Front face of a fan module, which also carries its two sliding latches. Datum: middle of the front face, y rearward, in mm.
- Face 104 x 113. Pass 27 l/s; nothing thicker than 5 may enter.
- In the plane of the face, each latch is 26.2 high, at mid-height, with its inner end at x ±41. It slides 3 inward and must stop there. A groove 1.2 wide above and below it needs an edge to run on. Its ribs, 30.6 high, pass out through the side at y 1 to 2.2, and its ears, 39 high, at y 2.2 to 8.3.
- A spring cage sits inside each side: 2 mm rivets at y 4.2, z ±27.3; locating holes of 2.3 at y 8.2, z ±24.
- The housing behind begins at y 13.5 and steps in under the grille: at top and bottom over x ±38, on the right over z 38.5 to 53.5 and -50.5 to -25.2, on the left over the same spans with z reversed. M3 countersunk screws enter at x 0, y 5.3, top and bottom. M3 screws also come through the housing's sides at y 22.5 (z -18.5 right, 18.5 left) and need threads inside x ±50.6.
- Pull: 30 N a latch, forward.
- Largest press 200 t. 100,000 a year.

Sheet of 0.8 mm fits the latch's 1.2 mm groove with 0.2 mm of play on each face. DC01 folds easily and keeps the punching force low: 316 slots have 5,050 mm of edge, so 5,050 x 0.8 x 300 N is about 120 t. A progressive die makes the part, and dark grey paint follows.

The slots are 5.8 x 2.7 mm, so a 5 mm rod stays out. They open 56% of the slotted field and leave webs of 1.15 and 1.3 mm.

Each side has a notch 26.6 mm high that ends at x 38. Its upper and lower edges guide the latch, and its inner edge stops it after 3 mm. A window in the side flange lets the ears out. Half-sheared pegs, 2 mm across and 0.4 mm high, locate the cage, so the rivets only clamp it.

Flanges 13.3 mm deep end 0.2 mm short of the housing's wall and are 2 mm shorter where it steps in. Two side tabs step inward and carry tapped collars, since 0.8 mm alone holds under two turns of M3.

The part in FreeCAD (millimetres):

```python
"""Grille."""

import math

import FreeCAD as App
import Part
from FreeCAD import Vector

WIDTH = 104
HEIGHT = 113
X, Z = WIDTH / 2, HEIGHT / 2
T = 0.8
PLAY = 0.2
M3 = 3
COLLAR_H = 1
HEAD_H = 0.8
SINK_D, SINK_HOLE, SINK_CONE = 6, 4, 120                   # the flat cone of screws for thin sheet
SHELL_T = 0.6
TOP_TONGUE = 38
TAB_Y = 22.5
TAB_Z = -18.5
TAB_W = 12
TAB_X = X - HEAD_H - SHELL_T
GRILLE_R, SKIRT, SKIRT_SHORT, CORNER_GAP, TOP_SCREW_Y = 0.5, 13.3, 11.3, 0.4, 5.3
SKIRT_STEPS = [(37.5, Z - T), (-51.5, TAB_Z - TAB_W / 2 + PLAY)]   # where the side flange is short
COLUMNS, ROWS, PITCH_X, PITCH_Z, SLOT = 13, 28, 7.1, 3.85, (5.8, 2.7, 0.6)
BLANK_X, BLANK_Z = 32, 23                                  # no slots round the latches
NOTCH_X, NOTCH_Z, RIM_Z, WINDOW_Z, WINDOW_Y = 38, 13.3, 15.5, 19.7, (2, 8.5)
RIVET_HOLE = 2.2
RIVET_HEAD = 3
RIVET_AT = (4.2, 27.3)
PEG_D, PEG_H, PEG_AT = 2, 0.4, (8.2, 24)
SLOTS = [((i - (COLUMNS - 1) / 2) * PITCH_X, (j - (ROWS - 1) / 2) * PITCH_Z) for j in range(ROWS) for i in range(COLUMNS)]
SLOTS = [(u, v) for u, v in SLOTS if abs(u) < BLANK_X or abs(v) > BLANK_Z]

edge = GRILLE_R + T
tab, side = (TAB_Z - TAB_W / 2 + PLAY, TAB_Z + TAB_W / 2 - PLAY), (X - T, X)


def block(xs, ys, zs):
    """A box between two values on each axis."""
    return Part.makeBox(xs[1] - xs[0], ys[1] - ys[0], zs[1] - zs[0], Vector(xs[0], ys[0], zs[0]))


def rounded_block(xs, ys, zs, radius):
    """A block with its edges along Y rounded."""
    shape = block(xs, ys, zs)
    edges = [e for e in shape.Edges if abs(e.tangentAt(e.FirstParameter).y) > 0.9]
    return shape.makeFillet(radius, edges)


def round_corners(shape, corners, radius):
    """Fillet the edges along Z that stand at the given corners."""
    edges = [
        e for e in shape.Edges
        if any(all(math.hypot(v.X - x, v.Y - y) < 1e-4 for v in e.Vertexes) for x, y in corners)
    ]
    return shape.makeFillet(radius, edges)


def countersink(at, inwards, hole, head, angle):
    """The cutter of a countersunk hole through the sheet."""
    depth = head / 2 / math.tan(math.radians(angle / 2))
    cone = Part.makeCone(head / 2, 0, depth, at, inwards)
    return Part.makeCylinder(hole / 2, T, at, inwards).fuse(cone)


def flange(across, reach, half_length):
    """Bent sheet: a strip of the front and the flange whose outside is at reach."""
    along = across.cross(Vector(0, 1, 0))

    def at(inset, y):
        return across * (reach - inset) + Vector(0, y, 0) - along * half_length

    outer = edge - edge * math.sqrt(0.5)
    inner = edge - GRILLE_R * math.sqrt(0.5)
    wire = Part.Wire(
        [Part.Arc(at(edge, 0), at(outer, outer), at(0, edge)).toShape()]
        + Part.makePolygon([at(0, edge), at(0, SKIRT), at(T, SKIRT), at(T, edge)]).Edges
        + [Part.Arc(at(T, edge), at(inner, inner), at(edge, T)).toShape()]
        + Part.makePolygon([at(edge, T), at(2, T), at(2, 0), at(edge, 0)]).Edges
    )
    return Part.Face(wire).extrude(along * (2 * half_length))


# the top and the right flange; the other two are the same, half a turn on
half = flange(Vector(0, 0, 1), Z, X - edge).multiFuse([
    flange(Vector(1, 0, 0), X, Z - edge),
    block((-X, X), (edge + CORNER_GAP, SKIRT), (Z - T, Z)),
    block(side, (edge + CORNER_GAP, SKIRT), (T + 0.1 - Z, Z - T - 0.1)),
])
half = half.cut(block((X - 3, X), (0, WINDOW_Y[0]), (-RIM_Z, RIM_Z)))
half = half.cut(block(side, WINDOW_Y, (-WINDOW_Z, WINDOW_Z)))
half = half.cut(block((-TOP_TONGUE - 0.5, TOP_TONGUE + 0.5), (SKIRT_SHORT, SKIRT), (Z - T, Z)))
for zs in SKIRT_STEPS:
    half = half.cut(block(side, (SKIRT_SHORT, SKIRT), zs))

# the tab steps inwards at 45 degrees
low, high = SKIRT + 0.5, SKIRT + 0.5 + X - TAB_X
mitre = T / 2 * math.tan(math.radians(22.5))
profile = [
    (X, SKIRT), (X, low + mitre), (TAB_X, high + mitre), (TAB_X, TAB_Y + 4),
    (TAB_X - T, TAB_Y + 4), (TAB_X - T, high - mitre), (X - T, low - mitre), (X - T, SKIRT),
]
outline = Part.makePolygon([Vector(x, y, tab[0]) for x, y in profile + profile[:1]])
screw_tab = Part.Face(outline).extrude(Vector(0, 0, tab[1] - tab[0]))
screw_tab = round_corners(screw_tab, [profile[2], profile[6]], GRILLE_R)   # insides of the two bends
screw_tab = round_corners(screw_tab, [profile[1], profile[5]], edge)       # outsides

# an extruded collar, tapped M3
collar_end = Vector(TAB_X - T - COLLAR_H, TAB_Y, TAB_Z)
half = half.fuse(screw_tab)
half = half.fuse(Part.makeCylinder((M3 + T) / 2, COLLAR_H, collar_end, Vector(1, 0, 0)))
half = half.cut(Part.makeCylinder(M3 / 2, 2 * COLLAR_H, collar_end, Vector(1, 0, 0)))

half = half.cut(countersink(Vector(0, TOP_SCREW_Y, Z), Vector(0, 0, -1), SINK_HOLE, SINK_D, SINK_CONE))
for s in (-1, 1):
    rivet = Vector(X, RIVET_AT[0], s * RIVET_AT[1])
    half = half.cut(countersink(rivet, Vector(-1, 0, 0), RIVET_HOLE, RIVET_HEAD, 90))

# half-sheared pegs locate the cage
for s in (-1, 1):
    peg = Part.makeCylinder(PEG_D / 2, PEG_H, Vector(X - T, PEG_AT[0], s * PEG_AT[1]), Vector(-1, 0, 0))
    half = half.fuse(peg).cut(peg.translated(Vector(T, 0, 0)))

grille = block((edge - X, X - edge), (0, T), (edge - Z, Z - edge))
for x in (-X, X):
    # notches of the latches
    notch = rounded_block((x - X + NOTCH_X, x + X - NOTCH_X), (0, T), (-NOTCH_Z, NOTCH_Z), 0.6)
    rim = block((x - edge - CORNER_GAP, x + edge + CORNER_GAP), (0, T), (-RIM_Z, RIM_Z))
    grille = grille.cut(notch).cut(rim)

grille = grille.fuse(half)
grille = grille.fuse(half.rotated(Vector(0, 0, 0), Vector(0, 1, 0), 180))
grille = grille.removeSplitter()

slot = rounded_block(
    (-SLOT[0] / 2, SLOT[0] / 2), (-2 * T, 2 * T), (-SLOT[1] / 2, SLOT[1] / 2), SLOT[2]
)
slots = Part.makeCompound([slot.translated(Vector(u, 0, v)) for u, v in SLOTS])
grille = grille.cut(slots)

result = grille
Part.show(result)
```
